Frame of a robotic pool cleaner. Points in mm: x across, y along from the centre, z from the floor; mirrored unless noted.

- Side plates: face x 180, screws y 105, z 58 and 80. Short belts pull each plate 133 N.
- Motor unit, lowered in: ears (136, 36), seat z 71.8; 20 mm bushes with upright 3 x 23 keys through both sides at z 94; 18 mm cable plug, right, z 137.
- Filter plate from below: underside z 23, 3 thick, rim 256 x 184, with cloth hem and 4 mm cord round it; 20 x 3 bolts through the sides, z 21.5.
- Deck top z 150: bumper screws (185, 158), (100, 198); lid (132, 128) and, unmirrored, ±(24, 150); lid seal 292 x 220, 3 wide, on z 171; handle, rear only, (60, 142), (60, 179); trim pegs (162.4, 80), 3.2 across.
- Side covers: screws (152, 56), z 24.45.
- Float cases under the deck: 3.5 mm screws, unmirrored, ±(3, 157) and ±(121, -157).
- Drain valves: rubber umbrellas 32 across with 4 mm stems, outside both side walls, front only, y -80, z 52; seat x 147.8.
- Rollers: 104 across, axes y 175, z 52.
- Handle load: 150 N rearward, 73 above deck.
- Chlorinated water; drains when lifted; 10,000 yearly.

One piece has to locate the drive, motor unit, filter and shell, so I make it a deep tub with a deck round it, injection moulded in ABS. The walls are 3.2 mm with 0.6 degrees of draft, and the deck is 3 mm.

Pylons reach out to the side plates in line with the end walls. Each has a key that sets the plate's height, and two screws that hold it against the belt pull. Four pillars with spigots locate the motor unit as it is lowered in.

A ledge inside the tub presses the hem's cord on the filter plate, and a lip below it stops the cord drawing inward. At the rear, ribs run past the handle's feet and down the wall to stiffen the deck against the 150 N pull.

A ring of holes low in each side wall drains the tub, and the rubber valve outside it keeps the pump from drawing unfiltered water in. The front trim holes are slots, 3.3 x 5 mm, so shrinkage cannot stop the pegs. One mould slide on each side forms the pylons and side openings.

The model, in FreeCAD:

```python
"""Chassis."""

import math
import FreeCAD as App
import Part
from FreeCAD import Vector

DRAFT = 1.0
SLIM_DRAFT = 0.6  # deep walls, ribs, bosses and bores
WALL = 3.0
BOSS_D, PILOT, CLEAR = 8.6, 3.3, 4.6  # for 4.2 screws
SMALL_BOSS_D = 7.2
SMALL_PILOT = 2.8
CEMENT = 0.1  # play of cemented seats
WHEEL_X = 158
PULLEY_BUSH_D = 20
PULLEY_BUSH_KEY = (3, 23)
WALL_PLAY = 0.2
DECK_PLAN = (140, 158, 54, 169, 200)
BUMPER_SCREWS = [(185, 158), (100, 198)]
LID_TOP = 205
STRIP_PEG, STRIP_PEG_D, STRIP_SLOT = (162.4, 80), 3.2, 5  # the slot's length
DECK_Z, DECK_T = 147, 3
DECK_TOP = DECK_Z + DECK_T
TUB_X, TUB_Y, TUB_R, TUB_BOTTOM, TUB_TOP, TUB_WALL = 143, 107, 4, 13, 171, 3.2
LEDGE_Z, LIP_AT, LIP_T, LIP_PINCH = 30, 2.2, 2.4, 0.2  # the ledge and its lip clamp the bag's hem
STOPS_X, STOPS_Y, STOP_REACH = (-100, 0, 100), (-60, 60), 1.6
LID_SCREWS = [(132, 128), (-132, 128), (132, -128), (-132, -128), (24, 150), (-24, -150)]
CUP_H, CUP_D = 12, 11
DECK_RIB_OFFSET, DECK_RIB_T, DECK_RIB_H, DECK_RIB_ENDS, WALL_RIB = 12.5, 2.2, (20, 14), (196, 168), (124.5, 26)  # rear and front ends; reach and foot
DRAIN, DRAIN_R, DRAIN_X, DRAIN_STEM = (-80, 52), 16, 149, 4  # low and in front, where the water gathers when the robot is lifted
PYLON_Y, PYLON_SCREWS_Z, PYLON_WEB, PYLON_KEY, PYLON_BRACE = 105, (58, 80), (2.6, 36), 10, 20
PLATE_X = 180
PLATE_T = 2
PYLON_Z = sum(PYLON_SCREWS_Z) / 2
COVER_WALL = 2.7
COVER_RIM = (177, 57, 35, 123, 23)
COVER_FOOT = COVER_RIM[1] - COVER_RIM[2]
CABLE_Z = 137
LUG_X = 152
COVER_RIB_Y = 56
COVER_LUG_T = 2.2
COVER_BOSS_TOP = 40
LUG_Z = COVER_FOOT + (COVER_WALL - COVER_LUG_T) / 2
POST_X = 60
POST_SCREWS_Y = (142, 179)
FLOAT_AT = (59, -157)
FLOAT_EAR = 62
MOTOR_Z = 94
GEARBOX_D = 42
HEAT_PAD_ROOM = 1.2
BOX_Z = MOTOR_Z - GEARBOX_D / 2 - HEAT_PAD_ROOM
BOX_EAR = (136, 36)
EAR_SPIGOT = (6.8, 2)
CABLE_PLUG = (18, 39)
BASE_Z = 23
BASE_T = 3
BASE_TOP = BASE_Z + BASE_T
RIM_X = 128
RIM_Y = 92
LOCK_W = 20
LOCK_T = 3
BAG_T = 1
SIDES = (1, -1)


def run(length, angle=DRAFT):
    """How far a drafted face moves over its length."""
    return abs(length) * math.tan(math.radians(angle))


def peg(d, z0, z1, angle=DRAFT):
    """A round post on Z, d across at z0, narrowing toward z1."""
    base, way, h = Vector(0, 0, z0), Vector(0, 0, z1 - z0), abs(z1 - z0)
    if angle:
        post = Part.makeCone(d / 2, d / 2 - run(h, angle), h, base, way)
    else:
        post = Part.makeCylinder(d / 2, h, base, way)
    # The seam lies on Y, where webs and keyways cross the post
    return post.rotated(Vector(0, 0, 0), Vector(0, 0, 1), 90)


def ruled(*wires):
    return Part.makeLoft(list(wires), True, True)


def polygon(points):
    points = [Vector(*p) for p in points]
    return Part.Wire([Part.LineSegment(a, b).toShape() for a, b in zip(points, points[1:] + points[:1])])


def oblong(w, l, r, z):
    x, y, k = w / 2, l / 2, r * (1 - math.sqrt(0.5))
    if not r:
        return polygon([(x, y, z), (-x, y, z), (-x, -y, z), (x, -y, z)])
    corner = [(x, y - r), (x - k, y - k), (x - r, y)]
    arcs = [[Vector(sx * a, sy * b, z) for a, b in corner[:: sx * sy]] for sx, sy in ((1, 1), (-1, 1), (-1, -1), (1, -1))]
    edges = []
    for a, b in zip(arcs, arcs[1:] + arcs[:1]):
        edges += [Part.Arc(*a).toShape(), Part.LineSegment(a[2], b[0]).toShape()]
    return Part.Wire(edges)


def pad(w, l, r, z0, z1, angle=DRAFT):
    """A block on Z with round corners, w by l at z0, narrowing toward z1."""
    if not angle:
        return Part.Face(oblong(w, l, r, z0)).extrude(Vector(0, 0, z1 - z0))
    less = run(z1 - z0, angle)
    return ruled(oblong(w, l, r, z0), oblong(w - 2 * less, l - 2 * less, r and max(r - less, 0.3), z1))


def slot(length, width, z0, z1):
    """A block on Z with round ends, its length along Y."""
    r = width / 2
    y = length / 2 - r
    a, b, c, d = Vector(r, y, z0), Vector(-r, y, z0), Vector(-r, -y, z0), Vector(r, -y, z0)
    wire = Part.Wire([
        Part.Arc(a, Vector(0, y + r, z0), b).toShape(),
        Part.LineSegment(b, c).toShape(),
        Part.Arc(c, Vector(0, -y - r, z0), d).toShape(),
        Part.LineSegment(d, a).toShape(),
    ])
    return Part.Face(wire).extrude(Vector(0, 0, z1 - z0))


def gusset(x0, x1, z0, z1, z2, t):
    """A drafted rib in the XZ plane that stands on z0; it reaches z1 at x0 and z2 at x1."""
    lean = math.copysign(1, x1 - x0)
    ends = [(x + way * run(z - z0, SLIM_DRAFT), z, t / 2 - run(z - z0, SLIM_DRAFT)) for x, z, way in ((x0, z1, lean), (x1, z2, -lean))]
    return ruled(polygon([(x0, -t / 2, z0), (x1, -t / 2, z0), (x1, t / 2, z0), (x0, t / 2, z0)]),
                 polygon([(x, side * half, z) for side in (-1, 1) for x, z, half in ends[::-side]]))


def polar(r, angle, z=0):
    return Vector(r * math.cos(math.radians(angle)), r * math.sin(math.radians(angle)), z)


def four(*places):
    return [(sx * x, sy * y) for x, y in places for sx in (1, -1) for sy in (1, -1)]


def at(x, y, turn=0):
    """A place on the XY plane, turned about Z."""
    return App.Placement(Vector(x, y, 0), App.Rotation(Vector(0, 0, 1), turn))


def on_side(x, y, z, side=1):
    """A place on the right (1) or left (-1) side, whose Z points outward and whose Y points up."""
    return App.Placement(Vector(side * x, y, z), App.Rotation(Vector(0, side, 0), Vector(0, 0, 1), Vector(side, 0, 0)))


def placed(places, *shapes):
    """Copies of the shapes at each of the places."""
    return [shape.transformed(place.toMatrix()) for place in places for shape in shapes]


def quarter(plan, grow=0.0, z=0.0):
    """Points on a quarter of a waisted outline: hollow side, round corner, hollow end."""
    cx, cy, r, a, b = plan
    r, a, b = r + grow, a + grow, b + grow
    side, end = (((c - waist) ** 2 + other**2 - r**2) / (2 * (r + c - waist)) for c, other, waist in ((cx, cy, a), (cy, cx, b)))
    centre = Vector(cx, cy, z)
    to_p = (Vector(a + side, 0, z) - centre).normalize()
    to_q = (Vector(0, b + end, z) - centre).normalize()
    middle = (to_p + to_q).normalize()
    return [Vector(a, 0, z), centre + to_p * r, centre + middle * r, centre + to_q * r, Vector(0, b, z)]


def waisted(plan, grow=0.0, z=0.0):
    points = quarter(plan, grow, z)
    half = points + [Vector(-p.x, p.y, z) for p in points[3:0:-1]]
    ring = half + [Vector(-p.x, -p.y, z) for p in half]
    return Part.Wire([Part.Arc(ring[k - 1], ring[k], ring[k + 1]).toShape() for k in range(0, 16, 2)])


def waisted_block(plan, z0, z1, grow=0.0, angle=DRAFT):
    return ruled(waisted(plan, grow, z0), waisted(plan, grow - run(z1 - z0, angle), z1))


def tub_inside(z):
    """Where the inner face of the chassis's side wall stands at a height."""
    return TUB_X + run(z - LEDGE_Z, SLIM_DRAFT)


def tub(grow, z0, z1, angle=-SLIM_DRAFT):
    """The chassis's hollow as it is at the ledge, grown into the wall."""
    return pad(2 * (TUB_X + grow), 2 * (TUB_Y + grow), TUB_R + grow, z0, z1, angle)


def round_bag(grow, z0, z1, angle=DRAFT):
    """The base plate's rim in plan, grown outward."""
    return pad(2 * (RIM_X + grow), 2 * (RIM_Y + grow), grow, z0, z1, angle)


def float_screws():
    return [(way * (FLOAT_AT[0] + x), way * FLOAT_AT[1]) for way in (1, -1) for x in (FLOAT_EAR, -FLOAT_EAR)]


def post_screws():
    return [(x, y) for x in (POST_X, -POST_X) for y in POST_SCREWS_Y]


def plate_screws():
    return [(side, way * PYLON_Y, z) for side in SIDES for way in (1, -1) for z in PYLON_SCREWS_Z]


def deck_rib(end):
    """Along X, from the rim outward."""
    return gusset(TUB_Y + TUB_WALL, end, DECK_TOP, *(DECK_TOP + h for h in DECK_RIB_H), DECK_RIB_T)


def make_chassis():
    grow, ledge_top, lip_z = tub_inside(DECK_Z) - TUB_X + TUB_WALL, LEDGE_Z + WALL, BASE_TOP + BAG_T - LIP_PINCH
    wall_x, root_x, lug_top = TUB_X + TUB_WALL / 2, TUB_X - 3, LUG_Z + COVER_LUG_T
    ribs_x = [x + offset for x in (POST_X, -POST_X) for offset in (DECK_RIB_OFFSET, -DECK_RIB_OFFSET)]
    screws = [on_side(0, y, z, side) for side, y, z in plate_screws()]

    chassis = tub(grow, DECK_Z, TUB_BOTTOM, SLIM_DRAFT).fuse([
        waisted_block(DECK_PLAN, DECK_Z, DECK_TOP),
        tub(grow + 0.5, DECK_TOP, TUB_TOP, SLIM_DRAFT),
    ])

    # Pylons for the side plates; they stand inside the belts, in line with the end walls
    chassis = chassis.fuse(placed(screws, peg(BOSS_D, PLATE_X, root_x, -SLIM_DRAFT)))
    chassis = chassis.fuse(placed(
        [on_side(0, way * PYLON_Y, PYLON_Z, side) for side in SIDES for way in (1, -1)],
        pad(*PYLON_WEB, 0, PLATE_X, root_x, -SLIM_DRAFT),
        pad(PYLON_WEB[0], PYLON_KEY, 1.2, PLATE_X, PLATE_X + PLATE_T - 0.2, 3),
    ))
    for side in SIDES:
        brace = gusset(-side * (PYLON_Y - 2), -side * PYLON_BRACE, wall_x, PLATE_X - 1, wall_x + 3, WALL)
        chassis = chassis.fuse(placed([on_side(0, 0, PYLON_SCREWS_Z[1], side)], brace))
        chassis = chassis.fuse(placed([on_side(0, *DRAIN, side)], peg(2 * DRAIN_R + 2, wall_x, DRAIN_X - 1.2)))
    for x, y in four((LUG_X, COVER_RIB_Y)):
        chassis = chassis.fuse(
            placed([at(x, y)], peg(BOSS_D, lug_top, COVER_BOSS_TOP, -SLIM_DRAFT))
            + placed([at(math.copysign(LUG_X - 5, x), y)], pad(5, 2.4, 0, COVER_BOSS_TOP, lug_top + 1)))
        chassis = chassis.cut(placed([at(x, y)], peg(PILOT, lug_top, COVER_BOSS_TOP - 2.4, SLIM_DRAFT)))
    chassis = chassis.cut([tub(0, LEDGE_Z, LID_TOP), tub(0, LEDGE_Z, 0)])

    # The ledge presses the bag's band on the base plate, and its lip keeps the band from drawing in
    chassis = chassis.fuse([tub(1, LEDGE_Z, ledge_top, 0), round_bag(LIP_AT + LIP_T, LEDGE_Z, lip_z)])
    chassis = chassis.cut(round_bag(LIP_AT, lip_z, ledge_top, -DRAFT))
    stops = [at(x, side * TUB_Y) for x in STOPS_X for side in SIDES]
    stops += [at(side * TUB_X, y, 90) for y in STOPS_Y for side in SIDES]
    chassis = chassis.fuse(placed(stops, pad(2.8, 2 * STOP_REACH, 0, LEDGE_Z, BASE_TOP)))

    # Pillars with spigots, which the motor unit is lowered on
    pillars = [at(x, y, 90 - math.copysign(90, x)) for x, y in four(BOX_EAR)]
    chassis = chassis.fuse(placed(
        pillars,
        peg(BOSS_D, BOX_Z, ledge_top, -SLIM_DRAFT),
        gusset(2.5, wall_x - BOX_EAR[0], ledge_top, BOX_Z - 1, BOX_Z - 1, 2.6),
        peg(EAR_SPIGOT[0], BOX_Z, BOX_Z + EAR_SPIGOT[1] - 0.2, 3),
    ))
    chassis = chassis.cut(placed(pillars, peg(PILOT + 0.1, BOX_Z + EAR_SPIGOT[1], ledge_top + 2, SLIM_DRAFT)))

    # Ribs and screw cups on the deck; at the rear the ribs run past the handle's feet and down the wall
    for turn, end in zip((90, -90), DECK_RIB_ENDS):
        chassis = chassis.fuse(placed([at(x, 0, turn) for x in ribs_x], deck_rib(end)))
    wall_rib = ruled(*(polygon([(-half, TUB_Y + 2, z), (-half, reach, z), (half, reach, z), (half, TUB_Y + 2, z)])
                       for z, reach, half in ((DECK_Z, WALL_RIB[0], 2), (WALL_RIB[1], WALL_RIB[0] - 7, 0.9))))
    chassis = chassis.fuse(placed([at(x, 0) for x in ribs_x], wall_rib))
    cups = [at(x, y) for x, y in LID_SCREWS]
    chassis = chassis.fuse(placed(cups, peg(CUP_D + 5.4, DECK_TOP, DECK_TOP + CUP_H, 2)))
    chassis = chassis.cut(placed(cups, peg(CUP_D, DECK_Z, DECK_Z + CUP_H, 2), peg(CLEAR, DECK_Z, LID_TOP, 0)))
    floats = [at(x, y) for x, y in float_screws()]
    chassis = chassis.fuse(placed(floats, peg(SMALL_BOSS_D, DECK_TOP, DECK_TOP + 9)))
    chassis = chassis.cut(placed(floats, peg(SMALL_PILOT, DECK_TOP + 9, DECK_Z, SLIM_DRAFT)))
    chassis = chassis.cut(placed([at(x, y) for x, y in four(*BUMPER_SCREWS) + post_screws()], peg(CLEAR, DECK_Z, DECK_TOP, 0)))

    # A round hole at the rear locates each side strip; a slot at the front aligns it and leaves its length free
    chassis = chassis.cut(
        placed([at(x, y) for x, y in four(STRIP_PEG) if y > 0], peg(STRIP_PEG_D + CEMENT, DECK_Z, DECK_TOP, 0))
        + placed([at(x, y) for x, y in four(STRIP_PEG) if y < 0], slot(STRIP_SLOT, STRIP_PEG_D + CEMENT, DECK_Z, DECK_TOP)))

    # Openings in the side walls
    chassis = chassis.cut(placed(screws, peg(PILOT + 0.1, PLATE_X, wall_x + 3, SLIM_DRAFT)))
    for side in SIDES:
        chassis = chassis.cut(placed(
            [on_side(0, 0, MOTOR_Z, side)],
            peg(PULLEY_BUSH_D + WALL_PLAY, TUB_X - 1, WHEEL_X, 0),
            pad(*(size + 2 * WALL_PLAY for size in PULLEY_BUSH_KEY), 0, TUB_X - 1, WHEEL_X, 0),
        ))
        chassis = chassis.cut(placed([on_side(0, 0, BASE_Z - LOCK_T / 2 + 0.1, side)],
                                     pad(LOCK_W + 1, LOCK_T + 0.4, 0, TUB_X - 1, WHEEL_X, 0)))
        chassis = chassis.cut(placed(
            [on_side(0, *DRAIN, side)],
            peg(DRAIN_STEM, TUB_X - 1, WHEEL_X, 0),
            *(peg(7.4, TUB_X - 1, WHEEL_X, 0).translated(polar(9.5, 60 * k)) for k in range(6)),
        ))
    chassis = chassis.cut(placed([on_side(0, 0, CABLE_Z)], peg(CABLE_PLUG[0] + 3 * WALL_PLAY, TUB_X - 1, WHEEL_X, 0)))
    return chassis.removeSplitter()


result = make_chassis()
Part.show(result)
```
